Motors on hired gearheads are changed often, so the shaft joint has to close with one key from the side.
- Grips: a slit steel sleeve, 25 mm outside, on a 22 mm motor shaft. The slits run 22 mm down from the sleeve's end.
- Torque to hold without slip: 22.7 N m in an emergency stop, with a safety factor of at least two.
- Key: comes in square to the axis, 17.5 mm off centre and 9 mm from the sleeve's end.
- Turns at up to 2,700 rpm inside a 66 mm opening; it must be roughly balanced.
- Must stay on the sleeve while open; a 3.2 mm hole in the sleeve, 9 mm from its end, is there for an M3 set screw.
- 1,000 a year.

A ring slit on one side and pulled shut by a tangential screw needs only one key. An M5 of class 12.9 at 9 N m pulls with about 9 kN. Round the shaft that gives 2π × 9 kN × 0.09 × 11 mm, about 55 N m, at a cautious friction of 0.09, more than twice the 22.7 asked.

The ring is 45 mm outside and 18 mm wide. Flush with the sleeve's end, it stays on the slit length and has both screws at mid-width. It is turned off a bar of 42CrMo4, whose strength suits the thread and the flexing back. The slit is 1.6 mm wide.

The screw sits 17.5 mm from the axis, which leaves 2.25 mm between its clearance hole and the bore. Its head is sunk to a flat seat 5 mm from the slit's middle. The head's pocket and the slit take metal from that side, so a flat is milled opposite, 20 mm from the axis, to balance it. An M3 thread takes the keeper screw.

CAD program (CadQuery, mm):

```python
"""Clamp ring. z = 0 is its mid-width, 9 mm inside the sleeve's end, and z points out of that end.

KEEPER_ANGLE is counted on the sleeve, where the ring stands turned by CLAMP_TURN; on the ring the M3 thread is at 219 degrees.
"""

import cadquery as cq

LEAD, BREAK = 0.5, 0.3  # lead-in chamfer, broken edge
CLEAR = {4: 4.5, 5: 5.5, 6: 6.6, 8: 9, 10: 11}
COLLET_D = 25
CLAMP_D, CLAMP_W, CLAMP_SLIT_W, CLAMP_FLAT = 45, 18, 1.6, 20
CLAMP_TURN, CLAMP_FLAT_ANGLE = -9, 191
CLAMP_SCREW_X = 17.5
CLAMP_SEAT_Y = 5
CLAMP_HEAD_D = 9
KEEPER_ANGLE = 210

ring = (
    cq.Workplane("XY", origin=(0, 0, -CLAMP_W / 2))
    .circle(CLAMP_D / 2)
    .circle(COLLET_D / 2)
    .extrude(CLAMP_W)
    .edges(cq.selectors.RadiusNthSelector(-1))
    .chamfer(LEAD)
    .edges(cq.selectors.RadiusNthSelector(0))
    .chamfer(BREAK)
)

slit = cq.Workplane("XY").box(CLAMP_D / 2, CLAMP_SLIT_W, CLAMP_W).translate((CLAMP_SCREW_X, 0, 0))
# the flat balances the screw's side
flat = (
    cq.Workplane("XY")
    .box(CLAMP_D, CLAMP_D, CLAMP_W)
    .translate((CLAMP_FLAT + CLAMP_D / 2, 0, 0))
    .rotate((0, 0, 0), (0, 0, 1), CLAMP_FLAT_ANGLE)
)
ring = ring.cut(slit).cut(flat)

# clamp screw: head room up from the seat, clearance down to the slit, M5 thread beyond it
head = cq.Workplane("XZ", origin=(CLAMP_SCREW_X, CLAMP_SEAT_Y, 0)).circle(CLAMP_HEAD_D / 2).extrude(-CLAMP_D / 2)
clearance = cq.Workplane("XZ", origin=(CLAMP_SCREW_X, CLAMP_SEAT_Y, 0)).circle(CLEAR[5] / 2).extrude(CLAMP_SEAT_Y)
thread = cq.Workplane("XZ", origin=(CLAMP_SCREW_X, 0, 0)).circle(5 / 2).extrude(CLAMP_D - CLAMP_SEAT_Y)
ring = ring.cut(head).cut(clearance).cut(thread)

keeper = (
    cq.Workplane("YZ", origin=(CLAMP_D / 2, 0, 0))
    .circle(3 / 2)
    .extrude(-CLAMP_D / 4)
    .rotate((0, 0, 0), (0, 0, 1), KEEPER_ANGLE - CLAMP_TURN)
)

result = ring.cut(keeper)
```
